This part closes the back of a desk's knee recess and the underside of a drawer case behind it, so that neither knees nor dropped objects reach the electrics.

Sizes in mm from the panel's front face, at mid-width, level with the frame's underside:

- The recess lining, a steel arch 923 wide and 579.5 high outside, ends against the front face.
- The drawer case's open underside lies 579.5 up. It is 562 wide over its flanges, reaches 118 back and has M4 screw holes 272 either side of the middle, 24.7 and 99.7 back.
- Two drawer brackets stand at that same height, 232 to 257 either side of the middle, and run 110 back. Each presses down with up to 86 N, or lifts with up to 83 N, 20 in front of the face.
- Electrics stand behind, up to 570 high. At case height, 130 is free to the rear.
- Foot plates begin 460 either side, below the frame.
- The frame's lower cross rail, 40 high, runs right across, 1.2 behind the front face.
- 40 a year, indoors.

Two surfaces are wanted, an upright one and a level one, and they meet close to where the brackets press. I fold both from one 1.2 mm steel sheet. These loads then arrive near the bend, where the upright web carries them in its own plane.

The web is 940 mm wide, 8.5 mm beyond the lining on each side, which gives a ledge to weld it on. Its top folds back as a shelf, 570 mm wide and 120 mm deep. That covers the case and all four screws, clears the electrics below and stays within the 130 mm. Relief slots, 2 mm wide, end the bend cleanly where the shelf is narrower than the web.

The shelf has 5.4 mm holes for M4 clinch nuts, since nobody can hold a loose nut under it once the electrics are in. A tongue, 854 mm wide, hangs 9 mm below the frame between the foot plates.

The model, in build123d:

```python
"""Knee panel. Its top is folded back as the floor of the drawer's case.
Drawn from the brief's datum, with y up and z toward the knees."""

from build123d import *

THIN = 1.2
SKIN = 1.5
TUBE = 40
RELIEF_W = 2
CLINCH = {4: (5.4, 7.9), 5: (6.4, 8.7)}  # shank, body
SKIRT_Z = 100
RECESS_D = 250
RECESS_Z = 678
KICK_W, KICK_H = 854, 9  # the knee panel's tongue under the frame
MID_Y = RECESS_D + SKIN + TUBE / 2
KNEE_PANEL_W = 940
BRACKET_Z = RECESS_Z + SKIN
SHELF_W = 570
SHELF_D = 120
CASE_SCREWS = [(side * 272, y) for y in (275, 350) for side in (-1, 1)]
Y = Vector(0, 1, 0)
Z = Vector(0, 0, 1)
UPWARD, DOWNWARD = (Align.CENTER, Align.MIN), (Align.CENTER, Align.MAX)
CUT = Mode.SUBTRACT
SIDES = (-1, 1)


def pair(span):
    """Two points on x, about the origin."""
    return [(side * span / 2, 0) for side in SIDES]


def bend_section(plane, t):
    with BuildSketch(plane) as section:
        with Locations((-2 * t, 2 * t)):
            Circle(2 * t)
            Circle(t, mode=CUT)
            Rectangle(2 * t, 2 * t, align=(Align.MIN, Align.MAX), mode=Mode.INTERSECT)
    return section.sketch


def leg_section(plane, t, height):
    with BuildSketch(plane) as section:
        with Locations((0, 2 * t)):
            Rectangle(t, height - 2 * t, align=(Align.MAX, Align.MIN))
    return section.sketch


def flange(at, out, length, height, t, toward=-Z, closed=False):
    """A square bend and its leg. at: the middle of the outer corner, 2 t beyond the web's edge.
    closed: the leg runs on to meet its neighbours."""
    plane = Plane(at, x_dir=out, z_dir=out.cross(toward))
    extrude(bend_section(plane, t), length / 2, both=True)
    extrude(leg_section(plane, t, height), length / 2 + (t - 0.2) * closed, both=True)


height, front = BRACKET_Z - SKIRT_Z, MID_Y - TUBE / 2 - THIN
with BuildPart() as panel:
    with BuildSketch():
        Rectangle(KNEE_PANEL_W, height, align=UPWARD)
        Rectangle(KICK_W, KICK_H, align=DOWNWARD)
        with Locations((0, height)):
            Rectangle(SHELF_W, 4 * THIN, mode=CUT)
            with Locations(pair(SHELF_W + RELIEF_W)):
                SlotOverall(8 * THIN, RELIEF_W, rotation=90, mode=CUT)
    extrude(amount=-THIN)
    flange((0, height, 0), Y, SHELF_W, SHELF_D, THIN)
    with Locations([Plane((x, height, front - y), z_dir=Y) for x, y in CASE_SCREWS]):
        Hole(CLINCH[4][0] / 2, THIN)

result = panel.part
```
